Operators top up a compressor with helium through a 1/4 inch flare connection on its front. I need the fitting that forms this connection. Measure from its axis and from the inner face of the front panel, which is 4.18 mm thick and has an 11.5 mm hole.

- In front of the panel: a washer of 1.5 mm and a 7/16-20 UNF nut 6 mm thick, then the line's own flare nut or a cap. Both seal on a 45° cone and are tightened with 10 N m.
- Behind it: a 3 mm plate lies on the panel, with a hexagonal hole 23.0 mm across flats, two flats level. It takes the torque.
- From below: a 6.35 mm copper pipe, its axis 9 mm behind the face, ends 5.1 mm under the fitting's axis. The joint must be gas-tight.

The gas is clean helium at up to 30 bar, the room 10 to 38 °C. Build rate: 400 a year.

One piece has to seal a flare, clamp to a panel and hold a pipe. I turn it from 22.23 mm hexagon bar in brass C360, which cuts cleanly, brazes to copper and gives a smooth metal seat that helium does not pass through.

The bar's own flats fit the keeper plate with 0.8 mm of play. The size also leaves room for the pipe: its socket is 6 mm deep and still ends 2.7 mm short of the 4.8 mm bore. 

The thread ends 25 mm from the shoulder. Panel, washer and nut use 11.7 mm, so 13.3 mm remain for the line's nut. A spanner's torque has to pass the 9.33 mm relief at the shoulder. If the panel nut is loose, 10 N m load it with 16 × 10,000 × 9.33 / (π × (9.33⁴ − 4.8⁴)) = 67 MPa in shear.

The bore stops 5.6 mm before the back face, so no plug is needed. Nickel plating keeps the visible end bright.

CAD program (CadQuery, mm):

```python
"""Refill inlet."""

import math
import cadquery as cq

QUARTER = 6.35  # tube, outside
SHORT_SOCKET = 6
SOCKET_D = {QUARTER: 6.5}
FLARE_THREAD = (11.11, 1.27)  # 7/16-20 UNF of the 1/4 inch SAE J513 flare
REFILL_HEX, REFILL_PORT_Z, REFILL_PORT_D = 22.225, -9, 3
INLET_BODY_L, INLET_BORE, INLET_BORE_END, INLET_THREAD_END = 18, 4.8, -11, 25
FLARE_APEX, FLARE_BASE_R, FLARE_TIP_R = 33, FLARE_THREAD[0] / 2 - 0.7 * FLARE_THREAD[1], 2.7  # 45 degree cone


def drill(d, top, end):
    """A blind hole that ends in the drill's point."""
    return turn([(0, top), (d / 2, top), (d / 2, end), (0, end - 0.3 * d)])


def turn(profile):
    """Revolves a closed profile of (radius, z) about the z axis."""
    return cq.Workplane("XZ").polyline(profile).close().revolve(360, (0, 0), (0, 1))


def hexagon(flats, z0, z1):
    """A hexagon whose corners are turned off at 30 degrees."""
    r, drop = flats / 2, min(flats / 10 * math.tan(math.radians(30)), (z1 - z0) / 3)
    prism = (
        cq.Workplane("XY", origin=(0, 0, z0))
        .polygon(6, flats / math.cos(math.radians(30)))
        .extrude(z1 - z0)
    )
    return prism.intersect(
        turn([(0, z0), (0.98 * r, z0), (1.18 * r, z0 + drop), (1.18 * r, z1 - drop), (0.98 * r, z1), (0, z1)])
    )


def male_thread(thread, shoulder, tip):
    """A plain thread with its relief at the shoulder and a chamfer at the tip."""
    r, pitch, way = thread[0] / 2, thread[1], math.copysign(1, tip - shoulder)
    root, relief = r - 0.7 * pitch, shoulder + way * 1.5 * pitch
    return turn([(0, shoulder), (root, shoulder), (root, relief), (r, relief), (r, tip - way * 0.7 * pitch), (root, tip), (0, tip)])


def refill_side_port():
    face = cq.Workplane("XZ", origin=(0, -REFILL_HEX / 2, REFILL_PORT_Z))
    socket = face.circle(SOCKET_D[QUARTER] / 2).extrude(-SHORT_SOCKET)
    bore = face.circle(REFILL_PORT_D / 2).extrude(-REFILL_HEX / 2)
    return socket.union(bore)


def flare(shoulder):
    """The male end of a 1/4 inch SAE J513 flare union."""
    cone = turn([(0, INLET_THREAD_END - 1), (FLARE_BASE_R, INLET_THREAD_END - 1), (FLARE_BASE_R, FLARE_APEX - FLARE_BASE_R),
                 (FLARE_TIP_R, FLARE_APEX - FLARE_TIP_R), (0, FLARE_APEX - FLARE_TIP_R)])
    return male_thread(FLARE_THREAD, shoulder, INLET_THREAD_END).union(cone)


result = (
    hexagon(REFILL_HEX, -INLET_BODY_L, 0)
    .union(flare(0))
    .cut(drill(INLET_BORE, FLARE_APEX, INLET_BORE_END))
    .cut(refill_side_port())
)
```
